Everything inside a load cell's inline preamplifier is carried by this part, which also closes its housing. Heights start at its outer end face.

- Receptacle on that face: flange 25 square, four M2.5 screws on an 18.3 mm square, tail 12 mm in diameter and 3 long.
- Board: 20 × 36 × 1.2, upright, with two M2 screws on its long middle line, 29 apart. Joints stand 2 mm out behind it, except on patches 11 × 6 round the screws.
- Housing: 27 mm square outside, 23 inside with R5.5 corners, mouth at height 3, inner top at 48. In the first 1.5 mm from the mouth the corners are R3.5, which clears the tips of the receptacle's screws at height 3.4. Two M2 screws, 18 apart, come 3 mm through its top.
- A gland thread, 8 mm in diameter, reaches 5 mm in at the top's centre.
- The lead's pull must not reach the board.
- 300 a year.

Plate, board carrier and housing anchor in one piece means that a pull on the lead goes from housing to receptacle through metal, past the board. It is milled from 6061-T6. Both ends are finished while the block is solid, and the room for the board is cut last, because the remaining spine is slim.

The end plate is 27 square and 3 thick, with a 12.5 mm hole for the receptacle's tail. Above it the body is 22.7 square, an easy slide in the housing.

The spine is 11 wide. At both ends it has pads 8.5 long on which the board rests; between them it is cut back by 2.65 to clear the joints, which leaves 2.2 mm of metal.

At the top a bridge 4 thick takes the housing's two M2 screws. Its 9 mm hole lets the gland's thread pass without touching.

The model, in build123d:

```python
"""Amplifier chassis. The box's end plate, with a spine that carries the board and a bridge that the box is screwed to."""

from build123d import *

EDGE = 0.5
LEAD_IN = 1
AMP_W = 27
AMP_L = 51
AMP_R = 2
AMP_END_T = 3
AMP_ROOM_R = 5.5
AMP_SCREW_PITCH = 18
AMP_FOOT_R = 1
CHASSIS_W, SPINE_W, SPINE_T, SPINE_R, BRIDGE_T, BRIDGE_HOLE, BOARD_PAD_L = 22.7, 11, 2.2, 3.5, 4, 9, 8.5
SOCKET_PITCH = 18.3
SOCKET_TAIL_D = 12
BOARD_Z = (AMP_L - BRIDGE_T) / 2
BOARD_Y = 6.5
BOARD_HOLES = [(0, -14.5), (0, 14.5)]
UP = (Align.CENTER, Align.CENTER, Align.MIN)
DOWN = (Align.CENTER, Align.CENTER, Align.MAX)


def corners(across, up):
    return [(a * across / 2, b * up / 2) for a in (-1, 1) for b in (-1, 1)]


SOCKET_SCREWS = corners(SOCKET_PITCH, SOCKET_PITCH)


def front(z):
    """A face that looks along +Z."""
    return Plane.XY.offset(z)


def on(plane, points=((0, 0),)):
    """Mouths of holes in a face."""
    return [plane.location * Pos(*p) for p in points]


def behind(z, points=((0, 0),)):
    """Mouths of holes in a face that looks along -Z."""
    return [Pos(*p, z) * Rot(180, 0, 0) for p in points]


def bore(mouths, d, depth, lead_in=0.0):
    """Flat-bottomed or through holes."""
    with Locations(*mouths):
        Cylinder(d / 2, depth, align=DOWN, mode=Mode.SUBTRACT)
        if lead_in:
            Cone(d / 2, d / 2 + lead_in, lead_in, align=DOWN, mode=Mode.SUBTRACT)


def amplifier_screws():
    return [(s * AMP_SCREW_PITCH / 2, 0) for s in (-1, 1)]


def spine_windows():
    """What is cut away beside the spine, seen from the board."""
    with BuildSketch(board_plane(), mode=Mode.PRIVATE) as windows, GridLocations(2 * SPINE_W, 0, 2, 1):
        RectangleRounded(SPINE_W, 2 * (BOARD_Z - AMP_END_T), SPINE_R)
    return windows.sketch


def board_plane():
    return Plane((0, BOARD_Y, BOARD_Z), x_dir=(1, 0, 0), z_dir=(0, -1, 0))


top, room = AMP_L - AMP_END_T, 2 * (BOARD_Z - AMP_END_T)
with BuildPart() as chassis:
    with BuildSketch():
        RectangleRounded(AMP_W, AMP_W, AMP_R)
    extrude(amount=AMP_END_T)
    fillet(chassis.edges().group_by(Axis.Z)[0], AMP_FOOT_R)
    with BuildSketch():
        RectangleRounded(CHASSIS_W, CHASSIS_W, AMP_ROOM_R)
    extrude(amount=top)
    with Locations(board_plane()):
        Box(AMP_W, room, AMP_W, align=UP, mode=Mode.SUBTRACT)
        Box(AMP_W, room - 2 * BOARD_PAD_L, CHASSIS_W / 2 - SPINE_T - BOARD_Y, align=DOWN, mode=Mode.SUBTRACT)  # clears the solder joints
    extrude(spine_windows(), -AMP_W, mode=Mode.SUBTRACT)
    bore(on(board_plane(), BOARD_HOLES), 2, AMP_W)
    bore(behind(0), SOCKET_TAIL_D + EDGE, AMP_END_T)
    bore(behind(0, SOCKET_SCREWS), 2.5, AMP_END_T + LEAD_IN)
    bore(on(front(top)), BRIDGE_HOLE, BRIDGE_T)
    bore(on(front(top), amplifier_screws()), 2, BRIDGE_T)

result = chassis.part
```
